A round 4 mm magnetic switch reports the position of a gripper's piston. I need the holder that clamps it to the front of the cylinder housing, 4,000 a year. Datum: the gripper's centre line at the lower edge of that front; x to the right, y up, z outward.

- **Housing front:** flat, up to y 24.
- **Upright groove for the switch:** centred at x 5.1, 4.2 mm wide, 0.6 mm deep, full height.
- **Level groove:** centred at y 18, 4.5 mm high, 0.3 mm deep, full width.
- **Threads:** M2, 3.6 mm deep in 4.2 mm holes, at x 9.9, y 8.6 and 18.4.

The switch goes in from above, should rest on a stop near y 6, and must stay visible. A guard leaves 8 mm in front of the housing. Some customers bolt a plate onto the top at y 24, and nothing may stand above it then; otherwise y 30 is free. Dry hall, up to 60 °C.

PA6-GF30 suits a small clamp that has to give a little, and moulding makes bed, holes and windows in one shot.

The bed in the back is 3.2 mm deep. With the 0.6 mm groove that makes 3.8 mm for a 4 mm switch, so tightening the screws grips it with 0.2 mm of squeeze. The bed is open at the top and closed at y 5.7, where the switch rests. Two windows, 1.6 mm wide, show it.

The body is 4.4 mm thick and steps down to a 2.2 mm flange for two M2 × 5 screws, which then hold in at least 2.5 mm of thread. Two gussets stiffen the step. A flat key, 4.2 mm high, sits in the level groove with 0.15 mm of play above and below, and finds the height roughly; the screws, with 0.1 mm all round in their 2.2 mm holes, then set it.

The upper end reaches y 26.8. Where a plate covers the housing, it is broken off at a notch at y 22.6. The sides have 3° of draft, and the bed opens to the back, so the mould needs no slide for it. The lower end is left plain: a dimple there, even 0.35 mm deep, would lie across the mould's pull and hook the part by about 0.2 mm.

The model, in FreeCAD:

```python
"""Sensor bracket. Lies with its back on z = 0; y runs up the housing."""

import math

import FreeCAD as App
import Part
from FreeCAD import Vector

LEVEL_GROOVE_Z = 18
LEVEL_GROOVE_DEPTH = 0.3
SWITCH_X = 5.1
SWITCH_GROOVE_DEPTH = 0.6
BRACKET_X, BRACKET_Z, STEP_X = (1.7, 12.1), (4.4, 26.8), 8.4
BRACKET_T, FLANGE_T, DRAFT, BRACKET_R = 4.4, 2.2, 3, 0.3
HOLE_X, HOLE_D, SCALLOP_D = 9.9, 2.2, 4.4
BRACKET_SCREWS_Z, FREE_HOLES_Z = (8.6, 18.4), (14.8, 24.7)
SIGHT_W, SIGHTS = 1.6, [(9.4, 5.8), (18.4, 3.1)]  # windows: height of the middle, length
GUSSET_T, GUSSETS_Z = 0.8, (11.7, 21.6)
NOTCH_Z, NOTCH_DEPTH = 22.6, 0.6
TAB_L, TAB_W = 4, 4.2  # sits in the level groove
SWITCH_D, SWITCH_GRIP, END_WALL = 4, 0.2, 1.3  # bed that clamps a 4 mm magnetic switch in the groove


def moulded_block(right, height):
    """One level of the bracket, with draft and rounded edges."""
    inset = height * math.tan(math.radians(DRAFT))
    left, (bottom, top) = BRACKET_X[0], BRACKET_Z
    # a wedge narrows along y, so it is made lying down and then stood up
    block = Part.makeWedge(
        left, 0, -top, -top + inset, left + inset,
        right, height, -bottom, -bottom - inset, right - inset,
    ).rotated(Vector(0, 0, 0), Vector(1, 0, 0), 90)
    edges = [e for e in block.Edges if e.BoundBox.ZMax > 0.01]
    return block.makeFillet(BRACKET_R, edges)


def slot(length, width, height):
    """A round-ended bar, long in y, centred on the z axis."""
    r, s = width / 2, length / 2 - width / 2
    outline = Part.Wire([
        Part.LineSegment(Vector(r, -s, 0), Vector(r, s, 0)).toShape(),
        Part.Arc(Vector(r, s, 0), Vector(0, s + r, 0), Vector(-r, s, 0)).toShape(),
        Part.LineSegment(Vector(-r, s, 0), Vector(-r, -s, 0)).toShape(),
        Part.Arc(Vector(-r, -s, 0), Vector(0, -s - r, 0), Vector(r, -s, 0)).toShape(),
    ])
    return Part.Face(outline).extrude(Vector(0, 0, height))


def switch_bed(length=30):
    """The channel in the bracket's back, open at the top."""
    bed = slot(2 * (SWITCH_D - SWITCH_GROOVE_DEPTH - SWITCH_GRIP), SWITCH_D, length)
    bed = bed.rotated(Vector(0, 0, 0), Vector(1, 0, 0), -90)
    return bed.translated(Vector(SWITCH_X, BRACKET_Z[0] + END_WALL, 0))


def notch_bar(length):
    """A square bar standing on the origin, corners on the x and y axes."""
    d = NOTCH_DEPTH
    outline = Part.makePolygon(
        [Vector(d, 0, 0), Vector(0, d, 0), Vector(-d, 0, 0), Vector(0, -d, 0), Vector(d, 0, 0)]
    )
    return Part.Face(outline).extrude(Vector(0, 0, length))


left, right = BRACKET_X
holes = [(HOLE_X, z) for z in BRACKET_SCREWS_Z + FREE_HOLES_Z]
root, toe = STEP_X - 2 * BRACKET_R, right - 1.5 * BRACKET_R  # of the gussets

result = moulded_block(STEP_X, BRACKET_T).fuse(moulded_block(right, FLANGE_T)).removeSplitter()

for x, y in holes:  # room for the screw heads
    result = result.cut(
        Part.makeCylinder(SCALLOP_D / 2, BRACKET_T - FLANGE_T, Vector(x, y, FLANGE_T))
    )

for z in GUSSETS_Z:
    y = z - GUSSET_T / 2
    outline = Part.makePolygon([
        Vector(root, y, FLANGE_T),
        Vector(toe, y, FLANGE_T),
        Vector(root, y, BRACKET_T),
        Vector(root, y, FLANGE_T),
    ])
    result = result.fuse(Part.Face(outline).extrude(Vector(0, GUSSET_T, 0)))

result = result.fuse(
    Part.makeBox(
        TAB_L, TAB_W, LEVEL_GROOVE_DEPTH,
        Vector(HOLE_X - TAB_L / 2, LEVEL_GROOVE_Z - TAB_W / 2, -LEVEL_GROOVE_DEPTH),
    )
)

for x, y in holes:
    result = result.cut(
        Part.makeCylinder(
            HOLE_D / 2, LEVEL_GROOVE_DEPTH + BRACKET_T, Vector(x, y, -LEVEL_GROOVE_DEPTH)
        )
    )

result = result.cut(switch_bed())

for z, length in SIGHTS:
    result = result.cut(slot(length, SIGHT_W, BRACKET_T).translated(Vector(SWITCH_X, z, 0)))

# notch round the top end
result = result.cut(
    notch_bar(right)
    .rotated(Vector(0, 0, 0), Vector(0, 1, 0), 90)
    .translated(Vector(0, NOTCH_Z, BRACKET_T))
)
for x in (left, right):
    result = result.cut(notch_bar(BRACKET_T).translated(Vector(x, NOTCH_Z, 0)))

result = result.removeSplitter()
Part.show(result)
```
